- Part of a pocket on a slab lifter's handlebar, in which the crane's pendant is parked. This part forms the back and both sides.
- Pendant: 70 mm wide and 55 mm deep in section, often dropped in with one hand.
- Handlebar: round stainless tube, 26.9 mm, running level behind the pocket. Its line of contact with the back is the datum. The pocket's top leans 9.5 degrees away from the operator.
- A stainless sheet piece, 82 mm wide, closes front and floor. Measured square to and along the back, its inner faces lie 63 mm in front of the datum and 73 mm below it. Their common bend has an inside radius of 2 mm. Its top edge is 60 mm above the datum.
- Load: the pendant and knocks from it.
- Outdoors, wet; 300 a year.

- Back and sides are one channel of 2 mm 304 sheet, laser-cut and folded twice. That saves two corner welds, and it can be welded to the stainless bar without paint.
- It is 82 mm wide outside, flush with the front piece, and 78 mm inside. That gives the pendant 8 mm of play. In depth, 63 - 2 = 61 mm leaves 6 mm. So it drops in easily with one hand.
- The sides are 133 mm high, from the floor to the front's top edge.
- The back is flat. It touches a round bar along a line at any angle, so the lean is set when it is welded and needs no shaped edge.
- The lower front corners of both sides are rounded to 2 mm. Square ones would foul the bend between front and floor and hold the parts apart.
- The back has a drain notch 20 mm wide and 6 mm high in the middle of its lower edge, kept free of weld. The floor is closed, and back and sides stand on it without a gap, so with a plain edge rain would collect round the pendant. The lean makes the floor fall toward the back, so the water runs out there.

The model, in CadQuery:

```python
"""Holder back. Back and sides of the pendant holder. Origin: 32.5 mm in front of the brief's datum, square to the back; z runs up along the back, y toward the handlebar."""

import cadquery as cq

HOLDER_W = 82
HOLDER_DEEP = 65
HOLDER_TOP = 60
HOLDER_H = 135
HOLDER_T = 2
DRAIN_W = 20
DRAIN_H = 6

y, floor = HOLDER_DEEP / 2, HOLDER_TOP - HOLDER_H + HOLDER_T
base = cq.Workplane("XY", origin=(0, HOLDER_T - y, floor))

inside = (
    base.box(HOLDER_W - 2 * HOLDER_T, HOLDER_DEEP - 2 * HOLDER_T, HOLDER_TOP - floor, centered=(True, False, False))
    .edges("|Z and >Y")
    .fillet(HOLDER_T)
)
back = (
    base.box(HOLDER_W, HOLDER_DEEP - HOLDER_T, HOLDER_TOP - floor, centered=(True, False, False))
    .edges("|Z and >Y")
    .fillet(2 * HOLDER_T)
    .cut(inside)
)
back = back.faces("<Y").edges("<Z").fillet(HOLDER_T)
back = back.cut(base.box(DRAIN_W, HOLDER_DEEP, DRAIN_H, centered=(True, False, False)))  # drain notch, kept free of weld

result = back
```
